- Fixes the driven end of a ball screw to a slide's base and takes all its thrust, up to 2 kN either way.
- Screw axis: 25.5 above the base's flat floor, which is 63 wide and 9 to 10 thick.
- Bearings: a matched pair, 28 outside and 16 wide together. A retainer clamps them from the front with a spigot 2.5 long, held 0.5 off the housing.
- Behind the pair: a shaft seal 24 x 4, on a 16 mm sleeve.
- A carriage comes over the housing from the front. Its bay is 41 wide, and its guide blocks, 22 out from the centre, stop 16.1 ahead of the housing's rear face.
- A nut on the carriage has four M5 on a 38 circle, at 45 degrees. They must be tightened from behind, past this part.
- 1,200 a year.

Height and squareness of the bore decide how freely the screw runs, so sole and bearing seat are milled in one clamping. The material is 6061.

The body is 39 wide, which leaves 1 mm a side in the carriage's bay, and 23.5 long. The 28 seat is 18 deep: 16 for the bearings and 2 for the spigot. Behind it the bore steps to 24 for the seal, and the step is the bearings' shoulder.

Feet 60 wide carry four M4. They are only 16 long, so the guide blocks stop just short of them. With 2 kN pushing rearward, 51 N m over a 12 mm lever puts about 2.1 kN on each front screw.

Two 4 mm dowels locate it. One sits in a reamed hole and the other in a slot, so both take thrust without needing an exact spacing. Four 6 mm ways let a key through to the nut's screws, with 2 mm of wall left to the bearing seat.

CAD program (CadQuery, mm):

```python
"""Bearing housing, in its place on the slide.

x runs to the rear, where the base ends at 385 and the housing at 384.5; heights count from the base's underside, 10 below the floor that the housing stands on.
"""

import math
import cadquery as cq

SCREW_Z = 35.5
PITCH = {3: 0.5, 4: 0.7, 5: 0.8, 6: 1}
CLEARANCE = {3: 3.4, 4: 4.5, 5: 5.5, 6: 6.6}
DRILL_POINT, LEAD_IN, REAM_UNDER, REAM_RUNOUT = 140, 0.5, 0.2, 1.5
DOWEL_D = 4
DOWEL_SLOT = (DOWEL_D + 0.03, DOWEL_D + 0.5)  # the far dowel of a pair enters a slot that points at the near one, and only clocks the piece
BASE_L = 385
FLOOR_Z = 10
NUT_PCD = 38
HOUSING_L, HOUSING_HALF, HOUSING_RISE, HOUSING_SET_BACK = 23.5, 19.5, 24.5, 0.5  # set back from the base's end, so that the plate screwed on there bears on the base alone
HOUSING_FOOT_L, HOUSING_FOOT_HALF, FOOT_T = 16, 30, 8  # the guide blocks stay clear of the feet, even when the carriage squeezes the bumpers at the end of its travel
HOUSING_SCREW_Y, HOUSING_SCREW_PITCH, HOUSING_DOWEL_Y, HOUSING_DOWEL_DEPTH = 25, 8, 14.5, 6
HOUSING_X1 = BASE_L - HOUSING_SET_BACK
HOUSING_X, HOUSING_FOOT_X = HOUSING_X1 - HOUSING_L, HOUSING_X1 - HOUSING_FOOT_L
DRIVER_WAY = 6  # through housing and retainer, in line with each of the nut's screws
BEARING_D = 28
BEARING_W = 8
SEAL_D = 24
RETAINER_SPIGOT = 2.5
RETAINER_GAP = 0.5
RETAINER_SCREW = (6, 18.5)
RETAINER_THREAD = 9
BEARING_X = HOUSING_X - RETAINER_GAP + RETAINER_SPIGOT
BEARING_X1 = BEARING_X + 2 * BEARING_W
SIDES = (-1, 1)
HOUSING_DOWELS = [(HOUSING_X1 - HOUSING_FOOT_L / 2, s * HOUSING_DOWEL_Y) for s in SIDES]
HOUSING_HOLES = [(HOUSING_X1 - HOUSING_FOOT_L / 2 + u * HOUSING_SCREW_PITCH / 2, s * HOUSING_SCREW_Y) for s in SIDES for u in SIDES]
NUT_HOLES = [(NUT_PCD / 2 * math.cos(math.radians(a)), NUT_PCD / 2 * math.sin(math.radians(a))) for a in (45, 135, 225, 315)]
RETAINER_HOLES = [(s * RETAINER_SCREW[0], u * RETAINER_SCREW[1]) for s in SIDES for u in SIDES]


def hole(*steps, mouth=0, point=False):
    """The room of a hole below z = 0, from steps (diameter, depth), with a chamfered mouth and a drill's point."""
    profile, top = [(0, 0), (steps[0][0] / 2 + mouth, 0)], mouth
    for d, depth in steps:
        profile += [(d / 2, -top), (d / 2, -depth)]
        top = depth
    tip = top + point * steps[-1][0] / 2 / math.tan(math.radians(DRILL_POINT / 2))
    profile = list(dict.fromkeys(profile + [(0, -tip)]))
    return cq.Workplane("XZ").polyline(profile).close().revolve(360, (0, 0), (0, 1))


def pilot_depth(d, depth):
    """How deep a blind thread is drilled."""
    return depth + 3 * PITCH[d]


def reamer_drill(d):
    return round(d - REAM_UNDER, 1)


def blind_thread(d, depth):
    return hole((d, depth), (d - PITCH[d], pilot_depth(d, depth)), point=True)


def blind_reamed(d, depth):
    return hole((d, depth), (reamer_drill(d), depth + REAM_RUNOUT), mouth=LEAD_IN, point=True)


def dowel_slot(depth):
    """The room of a dowel's slot above z = 0, long in y, with a lead-in."""
    width, length = DOWEL_SLOT
    lead_in = cq.Workplane("XY").slot2D(length + 2 * LEAD_IN, width + 2 * LEAD_IN, 90).extrude(LEAD_IN, taper=45)
    return cq.Workplane("XY").slot2D(length, width, 90).extrude(depth).union(lead_in)


def placed(tool, plane, points):
    """Copies of a hole's room at points of a plane, below its face."""
    shape = tool.val()
    return cq.Workplane(plane).pushPoints(points).eachpoint(lambda loc: shape.moved(loc), True)


top_z, seat_depth = SCREW_Z + HOUSING_RISE, BEARING_X1 - HOUSING_X
front = cq.Plane(origin=(HOUSING_X, 0, SCREW_Z), xDir=(0, 1, 0), normal=(-1, 0, 0))
rear = cq.Plane(origin=(HOUSING_X1, 0, SCREW_Z), xDir=(0, 1, 0), normal=(1, 0, 0))

foot = cq.Workplane("XY", origin=(HOUSING_FOOT_X, 0, FLOOR_Z)).box(
    HOUSING_FOOT_L, 2 * HOUSING_FOOT_HALF, FOOT_T, centered=(False, True, False)
)
foot_holes = (
    cq.Workplane("XY", origin=(0, 0, FLOOR_Z))
    .pushPoints(HOUSING_HOLES)
    .circle(CLEARANCE[4] / 2)
    .extrude(FOOT_T)
)
dowel_hole = blind_reamed(DOWEL_D, HOUSING_DOWEL_DEPTH).rotate((0, 0, 0), (1, 0, 0), 180)

housing = (
    cq.Workplane("XY", origin=(HOUSING_X, 0, FLOOR_Z))
    .box(HOUSING_L, 2 * HOUSING_HALF, top_z - FLOOR_Z, centered=(False, True, False))
    .union(foot)
    .cut(placed(hole((BEARING_D, seat_depth), (SEAL_D, HOUSING_L), mouth=LEAD_IN), front, [(0, 0)]))
    .cut(placed(hole((SEAL_D, 1), mouth=LEAD_IN), rear, [(0, 0)]))
    .cut(placed(blind_thread(4, RETAINER_THREAD), front, RETAINER_HOLES))
    .cut(placed(hole((DRIVER_WAY, HOUSING_L), mouth=LEAD_IN), rear, NUT_HOLES))
    .cut(foot_holes)
    .cut(dowel_hole.translate((*HOUSING_DOWELS[0], FLOOR_Z)))
    .cut(dowel_slot(HOUSING_DOWEL_DEPTH).translate((*HOUSING_DOWELS[1], FLOOR_Z)))
)

result = housing
```
